In each drive of a toy quadcopter, a shaft joins a plastic gear wheel to the propeller above it. It is pushed up through two ball bearings from below, with the wheel already on.

Heights from the wheel's underside, in mm:

- Wheel: hub 4.0 long, bore 3.04; it must neither turn nor slip off.
- Bearings: 3 bore, at z = 4.3 to 6.8 and 20.3 to 22.8. The shaft slides in them.
- Propeller: its hub stands on the upper bearing. It has a 2.35 square socket from z = 24.2 to 30.9, with corners rounded to 3.04 across, closed by a web 1.2 thick. Below the socket its bore is round and clears the journal. An M1.6 × 5 screw goes down through the web.
- Below the wheel there is 1.7 of room.
- Lift is 0.52 N upward. Torque is 8.6 mN m at full throttle and 28 mN m for an instant when the rotor is blocked.
- Speed: up to 4,850 rpm.

Supply 400,000 a year.

Since the shaft enters the bearings from below, nothing above the wheel may be thicker than 3 mm. The journal is 2.99 mm, and the 2.3 mm square keeps the journal's round corners, so it passes through too.

Only the lower end can be larger. A head 4.6 mm across and 0.9 mm high holds the wheel against lift. Above it a knurled seat of 3.1 mm, 4 mm long, is a press fit in the wheel's 3.04 mm bore.

The square takes the torque and the screw only holds the propeller down. With the thread inside, the square is at least as strong as a tube of 2.3 and 1.6 mm diameter, which has a torsional modulus of 1.83 mm³. That gives 28/1.83 = 15 MPa, little for steel.

The thread is 4.6 mm deep for the 3.8 mm of screw that enters. Head and square are cold headed, which suits 400,000 a year. The journal is then ground.

The model, in FreeCAD:

```python
"""Rotor shaft."""

import FreeCAD as App
import Part
from FreeCAD import Vector

WHEEL_Z = -5.9
BEARING_BORE = 3
BEARING_Z = (-1.6, 14.4)
END_FLOAT = 0.3
SHAFT_D, SHAFT_TOP = BEARING_BORE - 0.01, 25  # 3 g6 when plated: it slides in the bearings
SHAFT_HEAD_D, SHAFT_HEAD = 4.6, 0.9
KNURL_D, KNURL_LENGTH = 3.1, BEARING_Z[0] - END_FLOAT - WHEEL_Z
SQUARE, SQUARE_LENGTH, SHAFT_CHAMFER = 2.3, 7, 0.15
PROP_THREAD = 1.6
PROP_THREAD_DEPTH = 4.6
PROP_DRILL_DEPTH = 6


def circles(shape, radius, z):
    """The circular edges of a radius at a height."""
    return [e for e in shape.Edges if isinstance(e.Curve, Part.Circle)
            and abs(e.Curve.Radius - radius) < 1e-4 and abs(e.Curve.Center.z - z) < 1e-4]


def make_rotor_shaft():
    """Its origin is under the wheel, which is pressed on a knurl."""
    length = SHAFT_TOP - WHEEL_Z
    head = Part.makeCylinder(SHAFT_HEAD_D / 2, SHAFT_HEAD, Vector(0, 0, -SHAFT_HEAD))
    journal = Part.makeCylinder(SHAFT_D / 2, length)
    knurl = Part.makeCylinder(KNURL_D / 2, KNURL_LENGTH)
    shaft = head.multiFuse([journal, knurl]).removeSplitter()
    shaft = shaft.makeChamfer(SHAFT_CHAMFER, circles(shaft, SHAFT_D / 2, length))
    shaft = shaft.makeFillet(0.3, circles(shaft, SHAFT_HEAD_D / 2, -SHAFT_HEAD))
    shaft = shaft.makeFillet(0.2, circles(shaft, KNURL_D / 2, 0))

    # a square, with the journal's round corners, drives the propeller
    z = length - SQUARE_LENGTH
    around = Part.makeCylinder(SHAFT_D, SQUARE_LENGTH, Vector(0, 0, z))
    square = Part.makeBox(SQUARE, SQUARE, SQUARE_LENGTH, Vector(-SQUARE / 2, -SQUARE / 2, z))
    shaft = shaft.cut(around.cut(square))

    for radius, depth in ((PROP_THREAD / 2, PROP_THREAD_DEPTH), (1.25 / 2, PROP_DRILL_DEPTH)):
        shaft = shaft.cut(Part.makeCylinder(radius, depth, Vector(0, 0, length - depth)))
    return shaft


result = make_rotor_shaft()
Part.show(result)
```
